- Thermal release of one pole in a 10 A breaker. Load current heats it, and it bends up against a finger of the trip lever.
- It must hold 11.3 A for an hour and trip within an hour at 14.5 A.
- Datum: the finger's axis. B is back, U up, in mm.
- Finger: a round bar 2 across. Cold gap 0.4. It trips after moving 1.15 forward and up, at 40° to the horizontal, and resists with up to 1 N.
- Support: a steel leg 4.8 wide, its flat front face at B 23.2 from U 9.4 to 14.8. A set screw tilts it for calibration.
- A 1 mm² copper braid leads the current on to the moving contact. It should join near the finger end.
- The chamber is 7.2 wide. In front of B 2 the partition is open, and the neighbouring pole's strip, centred 8.6 away, must stay at least 5.5 clear.
- Air: -25 to 60 °C. Two per breaker, 2,000,000 a year.

The strip has to turn a few amps of difference into a usable stroke, so it is both heater and actuator. It is stamped from clad strip, 0.6 x 4.2 mm, with the active layer underneath.

- **Stroke:** gap and finger need at most 0.4 + 1.15 = 1.55 mm. With 24 mm between bend and finger it moves 15.5e-6 × 24² / 0.6 = 0.015 mm/K, so this takes about 104 K of heating, and the finger's resistance adds some.
- **Heat:** 20 mm of it carries current, about 6 mΩ. That gives 0.8 W at 11.3 A and 1.3 W at 14.5 A.
- **Slope:** 26°, which brings its push within 24° of the finger's path.
- **Tongue:** 2 mm wide over the last 4 mm, which leaves more than 6 mm to the other pole's strip. At full width only 4.4 mm would remain.
- **Foot:** bent upright, with about 3.4 mm of flat to weld to the leg.
- **Air:** nothing offsets the air's own warmth. Set at 30 °C, the strip needs 104 - 30 = 74 K of heating in air at 60 °C, but 104 + 55 = 159 K at -25 °C. Heating goes with the square of the current, so the trip current falls to about 0.84 of its set value and rises to 1.24, which is 1.47 times apart. The limits of 11.3 and 14.5 A are only 1.28 times apart, so with this stroke the strip cannot keep both over the whole range. To keep both, it would have to heat by over 160 K before it trips, which puts some 190 °C against the finger and still leaves nothing for the spread of the setting. So it is set at 30 °C, the usual reference for such breakers, and the lead engineer has to choose: either the two limits hold at 30 °C only, and the breaker gets a table of reduced loads for warmer air and of the higher trip currents in colder air, or the trip lever is redesigned with a second bimetal that follows the air. The table is the simpler way and the usual one. Set to trip at 12.8 A, midway between the limits, it trips only at 12.8 × 1.24 = 15.9 A at -25 °C, which the wires behind it must be able to carry.

The exact trip point is to be tested and set by the screw.

The part in build123d (millimetres):

```python
"""Bimetal. The narrow tongue keeps the two poles' strips 6.6 apart where the partition is open.

X runs back like the brief's B and Y up like its U, but from another origin: the finger's axis lies at X -32.4, Y 55.1.
Z = 0 is the middle of the strip's width.
"""

from math import cos, radians, sin
from build123d import *

HEIGHT = 85
MID = HEIGHT / 2
PLAY = 0.1
PLATE_FRONT, STAGGER = -24.5, 6.6
PLATE_X = {-1: PLATE_FRONT, 1: PLATE_FRONT + STAGGER}  # left pole, right pole
PLATE_T, PLATE_W, PLATE_END, BEND_R = 1, 4.8, 2, 0.8
CAGE_T = 1
CAGE_W = 7.4
CAGE_LONG = 8
CAGE_R = 0.5
CAGE_OPEN = 7
CAGE_LAP = 0.05
CAGE_BACK = PLATE_T + CAGE_OPEN + CAGE_T
THREAD = 3.5
PIVOT = (-43, MID)
FINGER_AT, FINGER_ANGLE, FINGER_R = 16.5, 50, 1
STRIP_W = 7
COIL_X = -31
COIL_Y = 17.05
YOKE_T, YOKE_BACK, YOKE_END, YOKE_LOW, YOKE_TOP = 1, -36.1, -27.3, 15.2, 37
SLEEVE_D = 4.6
NECK_D = 3.6
CONTACT_TOP = 39.7
CONTACT_BACK = -18.5
CAL_LONG = 6
BIMETAL_T, BIMETAL_W, BIMETAL_SLANT, BIMETAL_GAP, BIMETAL_OVER, BIMETAL_FOOT = 0.6, 4.2, 26, 0.4, 1.8, 68.5
TONGUE_W = 2
TONGUE_LONG = 4
TONGUE_ROOT = 5.6
RUNNER_T, RUNNER_X, RUNNER_LOW, RUNNER_TOP, RUNNER_HORN = 1, -2.7, 16, 71.2, (-17, 49, 53.8)
LEG_X, LEG_LOW, STRAP_END = RUNNER_X - CAL_LONG, 64.5, -5
STRAP_Y = RUNNER_TOP + (PLATE_T + RUNNER_T) / 2


def polar(r, angle, about=(0, 0)):
    return about[0] + r * cos(radians(angle)), about[1] + r * sin(radians(angle))


def turned(point, angle, about=(0, 0)):
    """A point (with its corner radius, if it has one) of a frame that is turned by angle and stands at about."""
    return (*polar(point[1], angle + 90, polar(point[0], angle, about)), *point[2:])


def outline(*points):
    """A face from corners (x, y) or (x, y, radius)."""
    area = sum(a[0] * b[1] - a[1] * b[0] for a, b in zip(points, points[1:] + points[:1]))
    face = Face(Wire.make_polygon([p[:2] for p in (points if area > 0 else points[::-1])]))
    for p in (p for p in points if len(p) > 2):
        face = face.fillet_2d(p[2], [face.vertices().sort_by_distance((*p[:2], 0))[0]])
    return face


FINGER = polar(FINGER_AT, FINGER_ANGLE)


def upper_path(side):
    x = PLATE_X[side] + PLATE_T / 2
    return [(x, HEIGHT - PLATE_END), (x, STRAP_Y), (STRAP_END, STRAP_Y)]


def lower_path(side):
    x, coil = PLATE_X[side] + PLATE_T / 2, PLATE_FRONT + PLATE_T / 2
    return [(x, PLATE_END), *([(x, 12.6), (coil, 12.6)] if side > 0 else []), (coil, COIL_Y + 3)]


CAGE_X, CAGE_Y = (CAGE_W - CAGE_T) / 2, -PLAY - CAGE_T / 2
BIMETAL_TIP = turned((-BIMETAL_OVER, -FINGER_R - BIMETAL_GAP - BIMETAL_T / 2), BIMETAL_SLANT, turned(FINGER, 0, PIVOT))
BIMETAL_X = LEG_X - (RUNNER_T + BIMETAL_T) / 2
BIMETAL_LONG = (BIMETAL_X - BIMETAL_TIP[0]) / cos(radians(BIMETAL_SLANT))


def on_bimetal(along, over=0):
    return turned((along, over), BIMETAL_SLANT, BIMETAL_TIP)


STRIPS = {
    "Upper left terminal": (upper_path(-1), PLATE_T, PLATE_W, BEND_R),
    "Upper right terminal": (upper_path(1), PLATE_T, PLATE_W, BEND_R),
    "Lower left terminal": (lower_path(-1), PLATE_T, PLATE_W, BEND_R),
    "Lower right terminal": (lower_path(1), PLATE_T, PLATE_W, BEND_R),
    # The loop under the tip blows the arc on to the long leg, which is the inner arc runner
    "Fixed contact": ([(PLATE_FRONT + PLATE_T / 2, 31), (PLATE_FRONT + PLATE_T / 2, CONTACT_TOP - PLATE_T / 2),
                       (CONTACT_BACK - PLATE_T / 2, CONTACT_TOP - PLATE_T / 2), (CONTACT_BACK - PLATE_T / 2, RUNNER_LOW)], PLATE_T, STRIP_W, BEND_R),
    # Its horn takes the arc off the moving contact, and so takes the bimetal out of a short circuit; its free leg carries the bimetal
    "Arc runner": ([(RUNNER_X, RUNNER_LOW), (RUNNER_X, 42), RUNNER_HORN[:2], RUNNER_HORN[::2], (RUNNER_X, RUNNER_HORN[2]),
                    (RUNNER_X, RUNNER_TOP), (LEG_X, RUNNER_TOP), (LEG_X, LEG_LOW)], RUNNER_T, PLATE_W, BEND_R),
    "Bimetal": ([BIMETAL_TIP, on_bimetal(BIMETAL_LONG), (BIMETAL_X, BIMETAL_FOOT)], BIMETAL_T, BIMETAL_W, BEND_R),
    "Yoke": ([(YOKE_END, YOKE_LOW + YOKE_T / 2), (YOKE_BACK + YOKE_T / 2, YOKE_LOW + YOKE_T / 2),
              (YOKE_BACK + YOKE_T / 2, YOKE_TOP - YOKE_T / 2), (YOKE_END, YOKE_TOP - YOKE_T / 2)], YOKE_T, STRIP_W, CAGE_R),
    "Cage": ([(CAGE_Y, CAGE_X - CAGE_T / 2 - 0.35), (CAGE_Y, -CAGE_X), (CAGE_BACK - CAGE_T / 2, -CAGE_X), (CAGE_BACK - CAGE_T / 2, CAGE_X),
              (CAGE_Y - CAGE_T - CAGE_LAP, CAGE_X), (CAGE_Y - CAGE_T - CAGE_LAP, -CAGE_X)], CAGE_T, CAGE_LONG, CAGE_R)}
STRIP_HOLES = {"Yoke": [((COIL_X, YOKE_LOW + YOKE_T / 2), (0, 1), SLEEVE_D + PLAY), ((COIL_X, YOKE_TOP - YOKE_T / 2), (0, 1), NECK_D - 0.06)],
               "Arc runner": [((-9, RUNNER_HORN[2]), (0, 1), 2)],  # for the die's pilot
               "Cage": [((CAGE_Y - CAGE_T / 2, 0), (1, 0), THREAD)]}


def skin(path, thick, radius):
    """The corners of a bent strip's left face."""
    ways = [(Vector(b) - Vector(a)).normalized() for a, b in zip(path, path[1:])]
    corners = []
    for point, a, b in zip(path, ways[:1] + ways, ways + ways[-1:]):
        p = Vector(point) + Vector(0, 0, thick / 2).cross(a + b) / (1 + a.dot(b))
        corners.append((p.X, p.Y) if a == b else (p.X, p.Y, radius + (a.cross(b).Z < 0) * thick))
    return corners


def strip_section(path, thick, radius):
    return outline(*skin(path, thick, radius), *skin(path[::-1], thick, radius))


def make_strip(name):
    path, thick, wide, radius = STRIPS[name]
    with BuildPart() as strip:
        with BuildSketch():
            add(strip_section(path, thick, radius))
        extrude(amount=wide / 2, both=True)
        for at, axis, d in STRIP_HOLES.get(name, []):
            with Locations(Plane((*at, 0), z_dir=(*axis, 0))):
                Cylinder(d / 2, 3 * thick, mode=Mode.SUBTRACT)
    return strip.part


TONGUE_CUTS = [[(x, s * y) for x, y in ((0, TONGUE_W / 2), (TONGUE_LONG, TONGUE_W / 2), (TONGUE_ROOT, BIMETAL_W / 2), (TONGUE_ROOT, BIMETAL_W),
                                        (0, BIMETAL_W))] for s in (-1, 1)]

with BuildPart() as bimetal:
    add(make_strip("Bimetal"))
    with BuildSketch(Plane((*BIMETAL_TIP, 0), (*polar(1, BIMETAL_SLANT), 0), (*polar(1, BIMETAL_SLANT + 90), 0))):
        add([outline(*cut) for cut in TONGUE_CUTS])
    extrude(amount=BIMETAL_T, both=True, mode=Mode.SUBTRACT)

result = bimetal.part
```
